The fixed base of a conveyor scale is a rectangular ring on four feet. This part closes one end of the ring; 400 are needed a year. Datum: the middle of its inner face.

- It joins two long mild-steel rails, 102 mm high, whose facing sides are 698 mm apart, and lies level with them top and bottom.
- A 50.8 mm square leg stands in each inner corner and must bear flat on the inner face.
- If one foot stands off the floor, 1,500 N at that corner must be carried across to the other foot, 647 mm away.
- A 9 mm motor cord runs along the inner face, its centre 16.5 mm below mid-height. Its bought clips take M4 screws at mid-height, 65 and 195 mm to each side of the middle.
- Outward there is 50 mm of room.
- Dry hall, occasional splash.

The part is a beam between two flat faces, with one side kept clear for legs and a cord. A 102 × 40 × 6 channel in S235, sawn square to 698, does this without any forming. Its back faces inward, so the legs and clips meet a flat surface, and the flanges point outward into the free room.

With 1,500 N at a lifted corner, the bending stress is 1,500 × 647 / 28,900 = 34 MPa, so the standard wall is ample.

The four M4 holes are tapped straight through the 6 mm back. That gives over eight turns of thread, and no nut has to be held behind the web. They lie symmetrically about the middle, so the rail fits either end of the base. It is welded in and powder coated with the base, its threads masked.

CAD program (CadQuery, mm):

```python
"""Cross rail."""

import cadquery as cq

CHANNEL_H, CHANNEL_W, CHANNEL_T = 102, 40, 6  # 4 in channel with parallel flanges
BASE_W = 778
WEB_Y = BASE_W / 2 - CHANNEL_W
CROSS_CLIP_Y = (195, 65, -65, -195)


def channel(length):
    """Along z about the origin, the back on y = 0 and the flanges toward +y."""
    return (
        cq.Workplane("XY")
        .moveTo(-CHANNEL_H / 2, 0)
        .hLine(CHANNEL_H)
        .vLine(CHANNEL_W)
        .hLine(-CHANNEL_T)
        .vLine(CHANNEL_T - CHANNEL_W)
        .hLine(2 * CHANNEL_T - CHANNEL_H)
        .vLine(CHANNEL_W - CHANNEL_T)
        .hLine(-CHANNEL_T)
        .close()
        .extrude(length / 2, both=True)
    )


clip_holes = (
    cq.Workplane("XZ")
    .pushPoints([(0, y) for y in CROSS_CLIP_Y])
    .circle(4 / 2)  # M4
    .extrude(-CHANNEL_T)
)

result = channel(2 * WEB_Y).cut(clip_holes)
```
